- Stiff filling between the steel tang of a wrench and the soft skin that the hand holds.
- Datum: a line along the handle; sizes are width × thickness, centred on it.
- Tang, as forged: 16 × 7.2 mm at 76 mm, swelling to about 18 × 9.3 mm at its end at 180 mm. Sunken panels 7.8 mm wide on both faces end at 84 mm.
- Finished grip: 65 to 183 mm, 24 × 15.8 mm at 76 and 32.8 × 20.4 mm at 164, front slanted 25°. The skin needs about 2 to 3 mm of this all round.
- The skin is moulded on afterwards, under pressure; its mould must be able to hold this part still.
- Hand pull 300 N across the width at 152 mm, either way; it must not slip off lengthwise.
- 30,000 a year, wet and oily use.

Forged steel varies too much for a pushed-on fit, so the core is injection moulded straight round the tang. PP is cheap, stiff enough to pass on the pull and unharmed by water and oil. It closes round the tang's waist and fills the ends of its sunken panels, so it cannot slide off.

It runs from 69 to 178 mm. The last 2 mm of steel stay bare for the mould to hold. The outside follows the grip's swell, from 20.4 × 12.2 mm at 76 mm to 26.8 × 14.4 mm at 164, which leaves the skin 1.8 to 3 mm.

On each broad face a boss, 11.6 to 13.6 mm wide and about 64 mm long, rises to show through the skin. The second mould shuts on these two panels and so holds the core. The bosses' sides have 2° of draft, the core's long sides 3.3 to 3.7° at the parting line. Under the bosses the PP is up to 5.1 mm thick and may sink a little.

The part in CadQuery (millimetres):

```python
"""Grip core."""

from math import cos, radians, sin, tan
import cadquery as cq

NECK_X, NECK_T, WEB_T = 14.8, 8.4, 4.4
DRAFT, EDGE_R = 5, 1.2
HANDLE_Y, HEAD_ANGLE = -18, 15
HANDLE = cq.Plane((0, HANDLE_Y, 0), (cos(radians(HEAD_ANGLE)), -sin(radians(HEAD_ANGLE)), 0), (0, 0, 1))
RECESS_W, RECESS_END = 7.8, 84
WAIST_X, WAIST_W, WAIST_T, TANG_END, TANG_W, TANG_T = 76, 16, 7.2, 180, 18, 9.4
SLANT = 25
END_DRAFT = 6
FULLNESS = 3.5
GRIP_ROWS = [(54, 12, 7.7), (76, 12, 7.9), (98, 12.8, 8.5), (120, 14.4, 9.3), (142, 15.8, 10), (164, 16.4, 10.2), (175, 16.1, 10.2), (185, 14.8, 9.8)]  # x, half width, half height
PANEL_X, PANEL_W, PANEL_R, PANEL_Z, PANEL_SLOPE = (111.5, 175), (11, 13), (5.3, 2), 8.8, 0.8
PIT, PIT_R, PIT_DEPTH = (53.5, -2.5), 4.5, 0.5
SKIN_T = (1.8, 1.8, 2, 2.4, 2.8, 3, 3, 2.8)  # at each row: the core follows the grip's swell
CORE_ROWS = [(x, w - skin, h - skin) for (x, w, h), skin in zip(GRIP_ROWS, SKIN_T)]
CORE_X, CORE_END, PANEL_LAP, MOULD_DRAFT = 69, 178, 0.3, 2  # the tang's end stands out of the core, for the mould to hold


def slope(angle):
    return tan(radians(angle))


PANEL = cq.Plane((PANEL_X[0], 0, PANEL_Z), (1, 0, slope(PANEL_SLOPE)), (-slope(PANEL_SLOPE), 0, 1))

# the part of the frame that lies in the grip, in the handle's own frame
TANG_OUTLINE = [
    (41.5, -9.3, 4), (67, -9, 20), (WAIST_X + 4, -WAIST_W / 2, 20), (TANG_END, -TANG_W / 2, 4),
    (TANG_END, TANG_W / 2, 4), (WAIST_X - 4, WAIST_W / 2, 20), (58, 9.1, 50), (41.5, 11, 4)]
RECESS_OUTLINE = [
    (46, -RECESS_W / 2, 3), (RECESS_END, -RECESS_W / 2, 3), (RECESS_END, RECESS_W / 2, 3), (46, RECESS_W / 2, 3)]


def outline(workplane, corners):
    """A closed wire from corners with their radii."""
    points = [cq.Vector(x, y, 0) for x, y, _ in corners]
    for i, (_, _, r) in enumerate(corners):
        p = points[i]
        a = (points[i - 1] - p).normalized()
        b = (points[(i + 1) % len(points)] - p).normalized()
        half = a.getAngle(b) / 2
        start, end = p + a * (r / tan(half)), p + b * (r / tan(half))
        workplane = workplane.lineTo(start.x, start.y) if i else workplane.moveTo(start.x, start.y)
        if r:
            mid = p + (a + b).normalized() * (r / sin(half) - r)
            workplane = workplane.threePointArc((mid.x, mid.y), (end.x, end.y))
    return workplane.close()


def recess():
    """The sunken panel of the neck."""
    return (
        outline(cq.Workplane(HANDLE).workplane(offset=WEB_T / 2), RECESS_OUTLINE)
        .extrude(4, taper=-40)
        .faces("<Z").edges().fillet(2)
    )


def panel(depth):
    grow = PANEL_LAP + depth * slope(MOULD_DRAFT)
    x0, x1 = -grow, PANEL_X[1] - PANEL_X[0] + grow
    (w0, w1), (r0, r1) = (w / 2 + grow for w in PANEL_W), (r + grow for r in PANEL_R)
    return outline(
        cq.Workplane(PANEL).workplane(offset=-depth),
        [(x0, -w0, r0), (x1 - 0.8, -w1, r1), (x1 + 0.3, 0, 20), (x1 - 0.8, w1, r1), (x0, w0, r0)],
    ).val()


def swell(rows):
    """The upper half of a rounded, nearly square body through rows."""
    rays = [radians(15 * k) for k in range(13)]
    reach = [(abs(cos(a)) ** FULLNESS + sin(a) ** FULLNESS) ** (-1 / FULLNESS) for a in rays]
    lean = slope(MOULD_DRAFT)
    section = (
        cq.Workplane("YZ")
        .spline(
            [(r * cos(a) * (1 - lean * r * sin(a)), r * sin(a)) for a, r in zip(rays, reach)],
            tangents=[(-lean, 1), (-lean, -1)],
        )
        .close()
        .val()
    )
    sections = [section.transformGeometry(cq.Matrix([[1, 0, 0, x], [0, w, 0, 0], [0, 0, h, 0]])) for x, w, h in rows]
    return cq.Workplane(obj=cq.Solid.makeLoft(sections))


def tang():
    """The frame as it lies in the grip's moulds."""
    above = outline(cq.Workplane("XZ"), [
        (NECK_X, NECK_T / 2, 0), (WAIST_X, WAIST_T / 2, 200), (TANG_END, TANG_T / 2, 0),
        (TANG_END, 12, 0), (NECK_X, 12, 0)]).extrude(100, both=True)
    return (
        outline(cq.Workplane(HANDLE), TANG_OUTLINE)
        .extrude(9, taper=DRAFT)
        .cut(above)
        .edges("not |Y").filter(lambda e: e.Center().z > 3)  # the rim of the upper side
        .fillet(EDGE_R)
        .cut(recess())
        .mirror("XY", union=True)
        .translate((0, -HANDLE_Y, 0))
        .rotate((0, 0, 0), (0, 0, 1), HEAD_ANGLE)
    )


def core_half():
    """The upper half of the core's outside, with the boss that shows as a panel."""
    pit = cq.Workplane(PANEL).workplane(offset=PIT_R - PIT_DEPTH).center(*PIT).sphere(PIT_R, direct=(1, 0, 0))
    boss = cq.Workplane(obj=cq.Solid.makeLoft([panel(0), panel(4)], True)).cut(pit)
    # the front is slanted like the grip's
    ends = (
        cq.Workplane("XY")
        .polyline([(CORE_X - 25 * slope(SLANT), 25), (CORE_X + 25 * slope(SLANT), -25), (CORE_END, -25), (CORE_END, 25)])
        .close()
        .extrude(12, taper=END_DRAFT)
    )
    return swell(CORE_ROWS).intersect(ends).union(boss)


result = core_half().cut(tang()).mirror("XY", union=True)
```
